Containers entering our robot's conveyor can be up to 20 mm off to one side. A rail on each wall has to catch and steer them: 400 a year, left and right.

Datum: the back of a plastic sliding strip, at its mid-height and the conveyor's middle; x to the entry, y towards the wall. The strip is 50 mm high and 8 mm thick, runs from x −615 to 519 and is screwed to the rail with M5 at x −560, −310, −60, 190 and 440.

The wall's face lies at y 25. Behind it are M5 threads at x −603, −240, 215 and 480.

A container that is 20 mm off arrives with its side at y 7 and must be caught between x 520 and 600. Squaring up a full one takes about 300 N, anywhere from its first touch inward. Containers rub bare metal at the entry.

Rubbing at the entry would wear through any coat, so the rail is bare 304: a strip 50 × 5 mm, laser-cut, with one fold.

Past x 520 the last 80 mm turns outward by 10°. Its tip stands at y 14, twice the 7 mm needed.

The worst place for 300 N is the strip's thread at x −60, between the wall's threads at x −240 and 215. Taken as simply supported, 300 × 180 × 275/455 = 33 N m on the 188 mm³ left beside the hole gives 174 MPa, under the 210 of 304. The rail bends 6 mm at most and doesn't reach the wall. At the lead-in the container first touches near x 560, 80 mm beyond the last screw, which gives about 140 MPa at the countersink.

Spacers of 20 mm fill the gap to the wall. The wall screws are sunk so that the strip lies flat over them, and the strip's M5 threads are tapped in the rail. All holes lie at mid-height, so one piece, turned over, serves both walls.

CAD program (CadQuery, mm):

```python
"""Guide rail."""

import math
import cadquery as cq

EDGE_SCREW_X = 603
FOOT_SCREW_X = (-240, 215)
MOUTH_POST_X = 480
POST_X = (-EDGE_SCREW_X, *FOOT_SCREW_X, MOUTH_POST_X)
SUNK = 0.5
GUIDE_H = 50
GUIDE_T = 5
GUIDE_FROM = -615
GUIDE_TO = 520
LEAD_IN = 80
LEAD_ANGLE = 10
FACE_SCREW_X = (-560, -310, -60, 190, 440)
CLEAR = {3: 3.4, 4: 4.5, 5: 5.5, 6: 6.6, 8: 9, 10: 11, 12: 12.5}
SUNK_HEAD = {4: 8.96, 5: 11.2, 6: 13.44}


def countersink(body, d, sunk, places):
    """The seat of an ISO 10642 head that lies 'sunk' under the face."""
    return (
        body.copyWorkplane(cq.Workplane("XZ"))
        .pushPoints(places)
        .cskHole(CLEAR[d], SUNK_HEAD[d] + 2 * sunk, 90)
    )


lead = math.radians(LEAD_ANGLE)
tip = (GUIDE_TO + LEAD_IN * math.cos(lead), LEAD_IN * math.sin(lead))
outer = (GUIDE_TO, 0)
inner = (GUIDE_TO - GUIDE_T * math.tan(lead / 2), GUIDE_T)

# Folded sheet, inside radius GUIDE_T
rail = (
    cq.Workplane("XY")
    .polyline([
        (GUIDE_FROM, 0),
        outer,
        tip,
        (tip[0] - GUIDE_T * math.sin(lead), tip[1] + GUIDE_T * math.cos(lead)),
        inner,
        (GUIDE_FROM, GUIDE_T),
    ])
    .close()
    .extrude(GUIDE_H / 2, both=True)
)
rail = rail.edges("|Z").edges(cq.selectors.NearestToPointSelector((*inner, 0))).fillet(GUIDE_T)
rail = rail.edges("|Z").edges(cq.selectors.NearestToPointSelector((*outer, 0))).fillet(2 * GUIDE_T)

rail = countersink(rail, 5, SUNK, [(x, 0) for x in POST_X])
rail = (
    rail.copyWorkplane(cq.Workplane("XZ"))
    .pushPoints([(x, 0) for x in FACE_SCREW_X])
    .hole(5)
)

result = rail
```
